This pressure hull keeps a submersible quadcopter's electronics dry for weeks at 0.6 MPa in seawater, and carries the craft; twelve a year. From its axis and the ground: a dome seals at z 202 (136.8 mm spigot, 145.6 × 3.53 mm O-ring, twelve M4 on 169 mm); 25 mm arms enter level at z 162, ±45° and ±135°, to radius 56, each bringing 60 N m on landing; M16 connectors seat at (±23, ±79, 162), splayed 27° from y. Floor fittings at radius 42, z 19 are M16 (150°, 210°) and M10 (±30°); a cradle takes M3 at (±18, ±31, 38), a deck M3 at radius 59, z 186; a 104 × 50 mm battery passes; a dock pulls 100 N on an 8 mm eye at z 18; and on the 150 mm wall at −y sits a key block, its key at z 39, with a reed switch behind. Over the bilge, at radius 57 and 135°, a 6 mm leak probe hangs by its collar from z 40.

Creep under lasting pressure and the arms' landing moment set the shape. Sintered PA12 doesn't corrode, and at twelve a year it makes ribs, sockets and bosses in one piece without tooling.

- **Wall:** 6 mm round the arms and 4 mm below, with four T-ribs against buckling. The ribs' 58 mm inner radius lets the battery through.
- **Floor:** 10 mm thick and dished inward, so pressure puts it in tension: 0.6 × 141 / (2 × 10) = 4 MPa.
- **Sockets:** 38 mm deep and blind, so a flooded arm can't leak inside. Two 4 mm webs tie each one to the top rib and the flange.
- **Seals:** sintered faces are too rough, so seats and grooves are milled. The main groove is 2.7 mm deep, which squeezes the cord by 24%.
- **Drainage:** eight rows of 4 mm holes through the ribs lead any leak to the bilge.
- **Key:** its seat in the wall is blind, so the magnet acts through unbroken material.

The model, in CadQuery:

```python
"""Hull."""

import math
import cadquery as cq

AZIMUTHS = (-45, 45, 135, 225)                  # front right, rear right, rear left, front left
ARM_Z = 162
LEAD_IN = 0.5
M3_INSERT_D = 4
M3_INSERT_HOLE = 7
M4_INSERT_D = 5.6                               # the hole for a 6.3 mm knurl
PRINT_PLAY = 0.6                                # across a printed pocket
HULL_R, HULL_Z0, SEAL_Z = 75, 10, 202
HULL_WALL, RIBBED_WALL = 6, 4                   # round the arms, and below them
RIB_ZS, RIB_R, RIB_WEB, RIB_T, RIB_H = (73, 94, 115, 136), 58, 2, 3, 12   # T-section rings that the battery just passes
LIMBER_D, LIMBERS, GUSSET_T = 4, 8, 4           # a leak runs through the ribs to the probe, from each bay between the sockets' webs
BORE_R, RIBBED_R = HULL_R - HULL_WALL, HULL_R - RIBBED_WALL
FLANGE_R, FLANGE_T = 90, 8
BOLT_R, BOLTS, BOLT_START = 84.5, 12, 15
DISH_R, DISH_RISE, FLOOR_T = 64, 16, 10         # the dished floor hangs in tension from its rim
HAUNCH_Z, GUTTER_FILLET = 66, 8                 # the wall thickens toward the rim, which bears 12 MPa at 60 m
GUTTER_R, GUTTER_Z = 57, 25                     # the lowest ring of the bilge
EYE_D, EYE_HOLE, EYE_T = 16, 8, 8               # the dock's latch holds the craft down by this eye, against 25 N of lift
SOCKET_D, SOCKET_OUT = 35, 94
SOCKET_DEPTH, SOCKET_END = 38, 4                # blind, so an arm can't leak into the hull
WEB_TOP_R, WEB_TOP = 66.5, 197                  # the sockets' webs end under the dome's lip
DECK_BOSS_R, BOSS_D = 59, 9                     # each screw stands two diameters from the deck's edge and its notch
DECK_KEY_R, DECK_KEY_H = 65.5, 8                # only the deck's notched ear passes this rib
WELL_Y, WELL_D, STICK_D = 64, 11, 6             # a channel for the reed switch and a well for the leak probe
REED_L, REED_WELL_W, REED_WELL_TOP = 25, 20, 52
REED_OFFSET = 8                                 # above the key's axis, where the magnet gives over 5 mT along the reeds
PROBE_AZIMUTH, PROBE_WELL_Z0, PROBE_WELL_Z1 = 135, 32, 40
SEAL_ID = 145.6
GROOVE_W = 4.7
GROOVE_H = 2.7
SMALL_GROOVE_W = 2.6
SMALL_GROOVE_H = 1.5
SEAL_STRETCH = 0.6                              # the small rings are stretched 3 to 5%, so they stay in their grooves, behind a land of 1.5
PORT_R, PORT_Z0, PORT_Z1 = 42, 19, 34
SENSOR_AZIMUTH, SERVICE_AZIMUTH, VENT_AZIMUTH, RELIEF_AZIMUTH = 210, 150, 30, -30
PORT_THREAD = 10
PORT_SEAL_ID = 13
PORT_BOSS_D = 28
LARGE_BOSS_D = 33
PORT_RECESS = 4
SERVICE_FLATS, FLATS_FROM = 13.5, 4             # the flats of an M12 panel socket's M16 shank key it in its hole, so its cap can't undo it
SERVICE_NUT_H = 4
WRENCH_D = 27
WET_X, WET_Y, WET_SPLAY, WET_BOSS_D = 23, 79, 27, 31
WET_PAD_H, WET_PAD_T = 26, 4                    # a low pad joins each pair of bosses
WET_THREAD = 16
WET_SEAL_ID = 19
WET_BOSS_L = 18
WET_NUT_AF, WET_NUT_H = 22, 6                   # the nut lies in a hexagonal pocket, so the only spanner works outside
ARM_D = 25
GLUE_LINE = 0.2
ARM_ROOT = SOCKET_OUT - SOCKET_DEPTH
PIN_D = 3
PIN_SEAT = PIN_D + 2 * GLUE_LINE
ROOT_PIN_X = 30
BLOCK_Y = 85
PEG_D, PEG_L, PEG_Z = 4, 2, 69                  # on the hull
KEY_Z = 39
KEY_L = 13
BUSH_D, BUSH_L = 13, 10                         # bonded threads, pulled against a shoulder
REED_Z = KEY_Z + REED_OFFSET - REED_L / 2
CRADLE_Z = 38
CRADLE_X = 18
CRADLE_Y = 31
REST_Y = 12
DECK_Z = 186
DECK_EAR_W = 14
CORNERS = [(1, -1), (1, 1), (-1, 1), (-1, -1)]  # in the order of the rotors


def polar(r, angle, z=0):
    return cq.Vector(r * math.cos(math.radians(angle)), r * math.sin(math.radians(angle)), z)


def wet_plane(sx, sy):
    """A connector's seat on the hull; its z points out of the hull, its x up."""
    way = polar(1, 90 - WET_SPLAY)
    return cq.Plane((sx * WET_X, sy * WET_Y, ARM_Z), xDir=(0, 0, 1), normal=(sx * way.x, sy * way.y, 0))


def socket_plane(azimuth):
    return cq.Plane(polar(SOCKET_OUT, azimuth, ARM_Z), xDir=(0, 0, 1), normal=polar(1, azimuth))


def port_plane(azimuth):
    """A port's seat under the floor; its z points out of the hull."""
    return cq.Plane(polar(PORT_R, azimuth, PORT_Z0), xDir=polar(1, azimuth + 90), normal=(0, 0, -1))


def level_plane(r, azimuth, z=0):
    """A level plane; its x points away from the hull's axis."""
    return cq.Plane(polar(r, azimuth, z), xDir=polar(1, azimuth), normal=(0, 0, 1))


def placed(body, *planes):
    """A copy of a body on each plane."""
    return cq.Workplane().newObject([s.moved(cq.Location(p)) for p in planes for s in body.vals()])


def cylinder(d, length):
    """A cylinder up from z = 0, or down if its length is negative."""
    return cq.Workplane("XY").circle(d / 2).extrude(length)


def bore(d, depth, lead=LEAD_IN):
    """A blind hole down from z = 0, with a lead-in."""
    return (
        cq.Workplane("XZ")
        .polyline([(0, 0), (0, -depth), (d / 2, -depth), (d / 2, -lead), (d / 2 + lead, 0)])
        .close()
        .revolve(360, (0, 0, 0), (0, 1, 0))
    )


def annulus(inner_d, outer_d, depth):
    """A ring of rectangular section, down from z = 0."""
    return cq.Workplane("XY").circle(outer_d / 2).circle(inner_d / 2).extrude(-depth)


def hexagon(flats, height):
    return cq.Workplane("XY").polygon(6, flats / math.cos(math.pi / 6)).extrude(height)


def small_groove(seal_id):
    """Inside and outside diameter of the groove for a small O-ring."""
    return seal_id + SEAL_STRETCH, seal_id + SEAL_STRETCH + 2 * SMALL_GROOVE_W


def port_cutter(thread, seal_id, depth, pocket, flats=None):
    """A port's hole, its O-ring's groove, and the pocket for its nut or insert at the inner end."""
    cutter = cylinder(thread + PRINT_PLAY, -depth)
    if flats:
        cutter = cutter.cut(
            cq.Workplane("XY", origin=(0, 0, -FLATS_FROM - PRINT_PLAY))
            .pushPoints([(s * (flats + thread) / 2, 0) for s in (-1, 1)])
            .rect(thread, thread)
            .extrude(-depth)
        )
    return (
        cutter
        .union(annulus(*small_groove(seal_id), SMALL_GROOVE_H))
        .union(pocket.rotate((0, 0, 0), (1, 0, 0), 180).translate((0, 0, -depth)))
    )


sphere = (DISH_R ** 2 + DISH_RISE ** 2) / (2 * DISH_RISE)
crown = HULL_Z0 + DISH_RISE


def dish(r, radius):
    """A point (r, z) on a sphere about the dish's centre."""
    return r, crown - sphere + math.sqrt(radius ** 2 - r ** 2)


def rib(z, wall_r):
    """A rib's outline, from the wall above it to the wall below it."""
    web, half = RIB_WEB / 2, RIB_H / 2
    return [(wall_r, z + web), (RIB_R + RIB_T, z + web), (RIB_R + RIB_T, z + half), (RIB_R, z + half),
            (RIB_R, z - half), (RIB_R + RIB_T, z - half), (RIB_R + RIB_T, z - web), (wall_r, z - web)]


gutter = dish(DISH_R, sphere + FLOOR_T)
under = SEAL_Z - FLANGE_T
socket_l, port_l = SOCKET_DEPTH + SOCKET_END, PORT_Z1 - PORT_Z0
nut_pocket = hexagon(WET_NUT_AF + PRINT_PLAY, -WET_NUT_H)
socket = (
    cylinder(SOCKET_D, -socket_l)
    .faces("<Z").edges().fillet(SOCKET_END)
    .faces(">Z").edges().fillet(1.5)
)
pad = (
    cq.Workplane("XY", origin=(0, HULL_R + WET_PAD_T - HULL_WALL, ARM_Z))
    .box(2 * WET_X, HULL_WALL, WET_PAD_H, centered=(True, False, True))
    .edges("|X and >Y").fillet(1.5)
)
web = (
    cq.Workplane("XZ")
    .polyline([(RIB_R, RIB_ZS[-1]), (RIBBED_R, RIB_ZS[-1]), (RIBBED_R, WEB_TOP), (WEB_TOP_R, WEB_TOP),
               (ARM_ROOT, ARM_Z + SOCKET_D / 2), (ARM_ROOT, RIB_ZS[-1] + RIB_H / 2)])
    .close()
    .extrude(GUSSET_T / 2, both=True)
)

# The wall's section, as (radius, z)
outline = (
    cq.Workplane("XY")
    .moveTo(0, crown)
    .threePointArc(dish(DISH_R / 2, sphere), (DISH_R, HULL_Z0))
    .polyline(
        [(HULL_R, HULL_Z0), (HULL_R, under), (FLANGE_R, under),
         (FLANGE_R, SEAL_Z - LEAD_IN), (FLANGE_R - LEAD_IN, SEAL_Z), (BORE_R + LEAD_IN, SEAL_Z), (BORE_R, SEAL_Z - LEAD_IN),
         *rib(RIB_ZS[-1], BORE_R),
         (BORE_R, RIB_ZS[-1] - RIB_WEB), (RIBBED_R, RIB_ZS[-1] - RIB_H / 2),
         *[p for z in reversed(RIB_ZS[:-1]) for p in rib(z, RIBBED_R)],
         (RIBBED_R, HAUNCH_Z), gutter],
        includeCurrent=True,
    )
    .threePointArc(dish(DISH_R / 2, sphere + FLOOR_T), (0, crown + FLOOR_T))
    .close()
)
wall = cq.Face.makeFromWires(outline.val())
roots = [(r, z + s * RIB_WEB / 2) for z in RIB_ZS for s in (-1, 1) for r in (RIB_R + RIB_T, RIBBED_R if z < RIB_ZS[-1] else BORE_R)]
rims = [(r, z + s * RIB_H / 2) for z in RIB_ZS for s in (-1, 1) for r in (RIB_R, RIB_R + RIB_T)]
for radius, corners in (
        (3, [(HULL_R, HULL_Z0), (HULL_R, under)]),
        (GUTTER_FILLET, [gutter]),
        (1.5, [(FLANGE_R, under)]),
        (1, rims),
        (0.8, roots)):
    wall = wall.fillet2D(radius, [v for v in wall.Vertices() if any(math.hypot(v.X - x, v.Y - y) < 0.001 for x, y in corners)])

hull = (
    cq.Workplane("XZ")
    .placeSketch(cq.Sketch().face(wall.outerWire()))
    .revolve(360, (0, 0, 0), (0, 1, 0))
)
hull = hull.cut(
    cq.Workplane("XY", origin=(0, 0, RIB_ZS[0] - RIB_WEB))
    .polarArray((RIB_R + RIB_T + BORE_R) / 2, AZIMUTHS[0], 360, LIMBERS)
    .circle(LIMBER_D / 2)
    .extrude(RIB_ZS[-1] - RIB_ZS[0] + 2 * RIB_WEB)
)

# Arm sockets, connector bosses and their pads, blended into the wall
sockets = [socket_plane(a) for a in AZIMUTHS]
wet_seats = [wet_plane(*c) for c in CORNERS]


def on_wall(e):
    points = [e.positionAt(t) for t in (0, 0.3, 0.7)]
    return e.geomType() != "LINE" and all(
        abs(math.hypot(p.x, p.y) - HULL_R) < 0.01 and abs(p.z - ARM_Z) < SOCKET_D / 2 + 1 for p in points)


hull = (
    hull
    .union(placed(socket, *sockets))
    .union(placed(cylinder(WET_BOSS_D, -WET_BOSS_L), *wet_seats))
    .union(placed(pad, level_plane(0, 0), level_plane(0, 180)))
)
hull = hull.edges().filter(on_wall).fillet(2)
hull = hull.cut(placed(port_cutter(WET_THREAD, WET_SEAL_ID, WET_BOSS_L, nut_pocket), *wet_seats))

# Two webs on each socket, beside the deck's ear, take a landing's moment off the wall, to the top rib and the flange
web_y = (DECK_EAR_W + 2 * PRINT_PLAY + GUSSET_T) / 2
for y in (-web_y, web_y):
    hull = hull.union(placed(web.translate((0, y, 0)), *[level_plane(0, a) for a in AZIMUTHS]))

# Deck bosses on the sockets, and the rib that lets the deck in one way only
deck_seats = [level_plane(DECK_BOSS_R, a, DECK_Z) for a in AZIMUTHS]
gusset_l = BORE_R - DECK_BOSS_R + 1
deck_boss = (
    cylinder(BOSS_D, ARM_Z - DECK_Z)
    .moveTo(gusset_l / 2, 0)
    .rect(gusset_l, GUSSET_T)
    .extrude(ARM_Z - DECK_Z)
)
deck_key = (
    cq.Workplane(level_plane((DECK_KEY_R + HULL_R - 1) / 2, AZIMUTHS[0], DECK_Z))
    .slot2D(HULL_R - 1 - DECK_KEY_R, GUSSET_T)
    .extrude(DECK_KEY_H)
)
root_pin = cq.Workplane("XZ").circle(PIN_SEAT / 2).extrude((SOCKET_D + 1) / 2, both=True)
hull = (
    hull
    .union(placed(deck_boss, *deck_seats))
    .cut(placed(cylinder(M3_INSERT_D, -M3_INSERT_HOLE), *deck_seats))
    .union(deck_key)
    .cut(placed(bore(ARM_D + 2 * GLUE_LINE, SOCKET_DEPTH), *sockets))
    .cut(placed(root_pin, *[level_plane(ARM_ROOT + ROOT_PIN_X, a, ARM_Z) for a in AZIMUTHS]))
)

# Flange: the O-ring's groove, and the inserts' holes with room for their melt
bolt_seats = [level_plane(BOLT_R, BOLT_START + i * 360 / BOLTS, SEAL_Z) for i in range(BOLTS)]
hull = (
    hull
    .cut(annulus(SEAL_ID, SEAL_ID + 2 * GROOVE_W, GROOVE_H).translate((0, 0, SEAL_Z)))
    .cut(placed(bore(M4_INSERT_D, FLANGE_T), *bolt_seats))
)

# Floor: cradle bosses, ports, and the hold-down eye
hull = hull.union(
    cq.Workplane("XY", origin=(0, 0, CRADLE_Z))
    .rarray(2 * CRADLE_X, CRADLE_Y + REST_Y, 2, 2)
    .slot2D(CRADLE_Y - REST_Y + BOSS_D, BOSS_D, 90)
    .extrude(crown - CRADLE_Z + 1)
).cut(
    cq.Workplane("XY", origin=(0, 0, CRADLE_Z))
    .rarray(2 * CRADLE_X, 2 * CRADLE_Y, 2, 2)
    .circle(M3_INSERT_D / 2)
    .extrude(-M3_INSERT_HOLE)
)
for azimuths, thread, seal_id, boss_d, pocket, flats in (
        ((SENSOR_AZIMUTH,), WET_THREAD, WET_SEAL_ID, LARGE_BOSS_D, nut_pocket, None),
        ((SERVICE_AZIMUTH,), WET_THREAD, WET_SEAL_ID, LARGE_BOSS_D, bore(WRENCH_D, SERVICE_NUT_H), SERVICE_FLATS + PRINT_PLAY),
        ((VENT_AZIMUTH, RELIEF_AZIMUTH), PORT_THREAD, PORT_SEAL_ID, PORT_BOSS_D, bore(BUSH_D + 2 * GLUE_LINE, BUSH_L), None)):
    ports = [port_plane(a) for a in azimuths]
    hull = (
        hull
        .union(placed(cylinder(boss_d, -port_l), *ports))
        .cut(placed(cylinder(boss_d - PORT_RECESS, PORT_Z0), *ports))
        .cut(placed(port_cutter(thread, seal_id, port_l, pocket, flats), *ports))
    )
eye_z = HULL_Z0 + EYE_D / 2
eye = (
    cq.Workplane("YZ")
    .polyline([(-EYE_D, crown + 1), (-EYE_D / 2, eye_z), (EYE_D / 2, eye_z), (EYE_D, crown + 1)])
    .close()
    .extrude(EYE_T / 2, both=True)
    .union(cq.Workplane("YZ").moveTo(0, eye_z).circle(EYE_D / 2).extrude(EYE_T / 2, both=True))
    .cut(cq.Workplane("YZ").moveTo(0, eye_z).circle(EYE_HOLE / 2).extrude(EYE_T, both=True))
)
hull = hull.union(eye)

# On the wall: the reed switch's channel behind the key, open to the middle, and the leak probe's well over the gutter
reed_well = (
    cq.Workplane("XY", origin=(0, -WELL_Y, REED_WELL_TOP))
    .moveTo(0, (STICK_D - WELL_D) / 2)
    .rect(REED_WELL_W, WELL_D)
    .extrude(-(REED_WELL_TOP - GUTTER_Z + 2))
)
reed_channel = (
    cq.Workplane("XY", origin=(0, -WELL_Y, REED_WELL_TOP))
    .circle(STICK_D / 2 + GLUE_LINE)
    .extrude(REED_Z - REED_WELL_TOP)
    .moveTo(0, STICK_D / 2)
    .rect(STICK_D + 2 * GLUE_LINE, STICK_D)
    .extrude(REED_Z - REED_WELL_TOP)
)
hull = hull.union(reed_well).cut(reed_channel)

probe_seat = level_plane(GUTTER_R, PROBE_AZIMUTH, PROBE_WELL_Z1)
probe_l = PROBE_WELL_Z1 - PROBE_WELL_Z0
probe_well = (
    cylinder(WELL_D, -probe_l)
    .moveTo((RIBBED_R - GUTTER_R) / 2, 0)
    .rect(RIBBED_R - GUTTER_R, GUSSET_T)
    .extrude(-probe_l)
)
hull = (
    hull
    .union(placed(probe_well, probe_seat))
    .cut(placed(bore(STICK_D + 2 * GLUE_LINE, probe_l), probe_seat))
)

# The key block's peg, and a blind seat for its insert
hull = hull.union(
    cq.Workplane("XZ", origin=(0, -HULL_R, PEG_Z))
    .circle(PEG_D / 2)
    .extrude(PEG_L, both=True)
).cut(
    cq.Workplane("XZ", origin=(0, -HULL_R, KEY_Z))
    .circle((BUSH_D + PRINT_PLAY) / 2)
    .extrude(-(KEY_L + PRINT_PLAY - (BLOCK_Y - HULL_R)))
)

result = hull
```
